Dust that a robot vacuum's roller throws backwards must not escape under the frame behind it. That frame's flat underside is 8 mm off the floor, and its front edge lies 19 mm behind the roller's axis; there are 3 mm of flat behind that edge to fix to. For 14 mm behind the edge, nothing hangs lower than 7 mm off the floor. The roller is 40 mm across and sweeps 144 mm of floor, with its axis 19 mm up, and nothing may touch it. What is wanted is a flexible barrier that closes the gap down to the floor, drags lightly over hard floors and gives way at rug edges. It sees grit and damp. One per robot makes 100,000 a year.

The gap is the same along the whole roller, so one constant section closes it, extruded in nitrile rubber for its wear and cut to 144 mm.

A flat foot 2.8 mm wide is glued to the frame's underside just behind its edge. From there the lip slopes backward and down at about 45°, and its tip ends 9.8 mm behind the edge. Rugs fold it up and away from the roller, and even folded flat it reaches only 13.4 mm back, inside the free 14 mm. Leaning forward, it would pass the roller with 1.9 mm to spare, but only while it was straight: a rug that lifted the tip by about 2 mm would bend it onto the roller.

It thins from about 2 mm at the foot to 1 mm at the tip, so it bends most about halfway along, not at the glued foot. The free tip ends 1 mm below floor level, because a tip that only just reached the floor would leave a slot as soon as the lip sat slightly high. In rubber of 60 Shore A, bending it up by that 1 mm takes about 1 N over the whole length, so the drag stays low.

Leaning back has its price. A forward lip would also be a small ramp for the dust; this one holds dust back by its contact with the floor alone. And when the robot backs, the floor drags the tip towards the roller. On a hard floor the lip still stays back: the floor's push acts 8 mm behind the middle of the foot and its drag 7 mm below it, so the drag would have to exceed 8/7, or 1.1 times the push, and rubber on a household floor usually stays below 1. A rug can grip harder, so the first lips must be backed over rugs to see that none turns forward onto the roller.

The part in FreeCAD (millimetres):

```python
"""Guard lip, where it sits in the robot: the floor is z = 0, forward is +y, and the roller's axis lies at y = -30, z = 19."""

import FreeCAD as App
import Part
from FreeCAD import Vector

BELLY_Z = 10
ROLLER_AT = (-30, 19)


def prism_across(points, x0, x1):
    """A polygon in (y, z), drawn out along x from x0 to x1."""
    corners = [Vector(x0, y, z) for y, z in points]
    face = Part.Face(Part.makePolygon(corners + corners[:1]))
    return face.extrude(Vector(x1 - x0, 0, 0))


GUARD_GAP = 19                                # from the roller's axis back to the frame's edge
GUARD_Z = BELLY_Z - 2
LIP_PRESS = 1                                 # the free tip ends this far below the floor, which bends it up


def lip_section():
    """It slopes backward from its foot, so that rugs fold it away from the roller."""
    y = ROLLER_AT[0] - GUARD_GAP
    return [(y - 2.8, GUARD_Z), (y, GUARD_Z), (y, GUARD_Z - 1), (y - 8.4, -LIP_PRESS), (y - 9.8, -LIP_PRESS), (y - 2.8, GUARD_Z - 1)]


result = prism_across(lip_section(), -72, 72)
Part.show(result)
```
